- Carries a rubber tyre on a small gearmotor's shaft; two per robot car, 6,000 a year.
- Datum: the wheel's mid-plane on the axle; outboard is positive.
- Shaft: 3 mm across, 2.5 over its flat, tip at −0.05; the flat runs from the tip to −9.25.
- The motor's face is at −10.05; a bush 3.9 across stands 0.6 out from it.
- Tyre, as moulded: an inner groove 36.6 across and 11.9 wide with 1 mm corner radii, between two lips bored 27.6.
- Torque: 30 mN·m, reversed suddenly and often.
- Radial load: 12 N when a hand leans on the car.
- It goes on by hand, without glue or screw, and must stay on.
- Indoor use.

Torque and grip share two ribs. The bore is a D with 0.05 mm clearance a side, and its flat drives, first through the two crush ribs that stand on it, 0.75 mm either side of its middle. 30 N·mm at that lever is at most 40 N on one rib, crushed to 0.4 mm wide over a length of 6.5 mm: 2.6 mm², and about 15 MPa on top of the grip. If the rib gives, the flat itself meets the shaft within 0.05 mm and takes the 40 N on some 8 mm², about 5 MPa on average, which ABS bears. But a rib that gives also grips less, so whether the wheel stays on is still to be tried: after some thousands of sudden reversals it must sit as tight on the shaft, pulled by hand, as when new.

Four small ribs in the bore stand 0.1 mm into the shaft and crush as it enters, so the fit does not hang on an exact bore. The bore has no draft, which keeps the grip even along it, and its closed floor stops the shaft's tip.

The boss is 14.8 long and ends 0.6 mm short of the motor's bush, giving the shaft as much length as there is.

The rim is 37.6 across, 1 mm over the tyre's groove, and 11.9 wide, so the lips close on both sides. A disc 1.4 to 1.7 mm thick and six ribs, 1 mm wide, join rim to boss. The face has a keyhole, whose slot passes through the disc.

The model, in build123d:

```python
"""Wheel hub. The outer face, 5.95 outboard of the wheel's mid-plane, lies on z = 0; rim, ribs and boss stand toward the motor, along +z. The flat is toward +y."""

import math
from build123d import *

WIDTH = 105
TYRE_W = 17.5
TYRE_LIP_W = 2.8
RIM_D, RIM_WALL, RIM_ROUND = 37.6, 1.4, 1
HUB_W = TYRE_W - 2 * TYRE_LIP_W
HUB_DISC, HUB_DISH_D, HUB_DISH, HUB_BOSS_D = 1.7, 22, 0.3, 7
HUB_BOSS_L, HUB_RIBS, HUB_RIB_W, HUB_RIB_H = 14.8, 6, 1.0, 6
HUB_PLAY, HUB_WEB = 0.1, 1.2  # the D bore has no draft, and the shaft's end stops on its floor
CRUSH_D, HUB_CRUSH, HUB_CRUSH_L, HUB_CRUSH_LEAD = 0.5, 0.1, 6.5, 1  # straight ribs in the bore, 0.2 tight across the shaft
HUB_SLIT_W, HUB_SLIT_L = 1.0, 6.2
WHEEL_X = (WIDTH - TYRE_W) / 2
SHAFT_D, SHAFT_FLAT, SHAFT_L = 3, 2.5, 10
MOTOR_X = 33.7  # the gearbox's face; this and WHEEL_X are measured from the car's middle
HUB_FLOOR = WHEEL_X + HUB_W / 2 - MOTOR_X - SHAFT_L  # behind the hub's face
UP = (Align.CENTER, Align.CENTER, Align.MIN)
DOWN = (Align.CENTER, Align.CENTER, Align.MAX)


def slope(degrees):
    return math.tan(math.radians(degrees))


def grid(pitch_x, pitch_y, count_x, count_y, at=(0, 0)):
    return [(at[0] + (i - (count_x - 1) / 2) * pitch_x, at[1] + (k - (count_y - 1) / 2) * pitch_y) for k in range(count_y) for i in range(count_x)]


def shaft_section(play):
    """The motor's 3 mm shaft, 2.5 over its flat."""
    with BuildSketch() as section:
        Circle((SHAFT_D + play) / 2)
        with Locations((0, SHAFT_FLAT - (SHAFT_D - play) / 2)):
            Rectangle(SHAFT_D, SHAFT_D, align=(Align.CENTER, Align.MIN), mode=Mode.SUBTRACT)
    return section.sketch


bore = shaft_section(HUB_PLAY)
with BuildPart() as hub:
    with BuildSketch(Plane.XZ) as section:
        rim, boss = RIM_D / 2, HUB_BOSS_D / 2
        Polygon((0, 0), (boss, 0), (boss + HUB_DISH, HUB_DISH), (HUB_DISH_D / 2 - HUB_DISH, HUB_DISH), (HUB_DISH_D / 2, 0), (rim - HUB_W * slope(0.6), 0), (rim, HUB_W - RIM_ROUND), (rim - RIM_ROUND * 0.6, HUB_W),
                (rim - RIM_WALL, HUB_W), (rim - RIM_WALL - HUB_W * slope(1), HUB_DISC), (boss, HUB_DISC), (boss - HUB_BOSS_L * slope(1), HUB_BOSS_L), (0, HUB_BOSS_L), align=None)
        fillet(section.vertices().filter_by(lambda v: v.Y == 0 and v.X > HUB_DISH_D / 2 + 1), RIM_ROUND)
    revolve(axis=Axis.Z)
    with BuildSketch(Plane.XY.offset(HUB_DISC)):
        with PolarLocations((boss + rim - RIM_WALL) / 2, HUB_RIBS):
            Rectangle(rim - RIM_WALL - boss + 1, HUB_RIB_W)
    extrude(amount=HUB_RIB_H, taper=0.6)
    # the keyhole in the face
    extrude(bore, amount=HUB_FLOOR - HUB_WEB, taper=1, mode=Mode.SUBTRACT)
    with BuildSketch():
        with Locations((0, -HUB_SLIT_L / 2)):
            Rectangle(HUB_SLIT_W, HUB_SLIT_L)
    extrude(amount=HUB_DISC, taper=1, mode=Mode.SUBTRACT)
    # blind D bore in a closed boss: the flat and the two ribs on it carry the torque, all four crush ribs hold the shaft
    extrude(Pos(0, 0, HUB_BOSS_L) * bore, amount=HUB_FLOOR - HUB_BOSS_L, mode=Mode.SUBTRACT)
    sunk = CRUSH_D / 2 - HUB_CRUSH
    ribs = [*PolarLocations(SHAFT_D / 2 + sunk, 2, 225, 180), *grid(SHAFT_D / 2, 0, 2, 1, (0, SHAFT_FLAT - SHAFT_D / 2 + sunk))]
    with Locations((0, 0, HUB_FLOOR + HUB_CRUSH_L)), Locations(*ribs):
        Cylinder(CRUSH_D / 2, HUB_CRUSH_L, align=DOWN)
        Cone(CRUSH_D / 2, sunk - HUB_PLAY, HUB_CRUSH_LEAD, align=UP)
    with Locations((0, 0, HUB_BOSS_L)):
        Cone(0.9, SHAFT_D / 2 + 0.4, 1, align=DOWN, mode=Mode.SUBTRACT)  # lead-in

result = hub.part
```
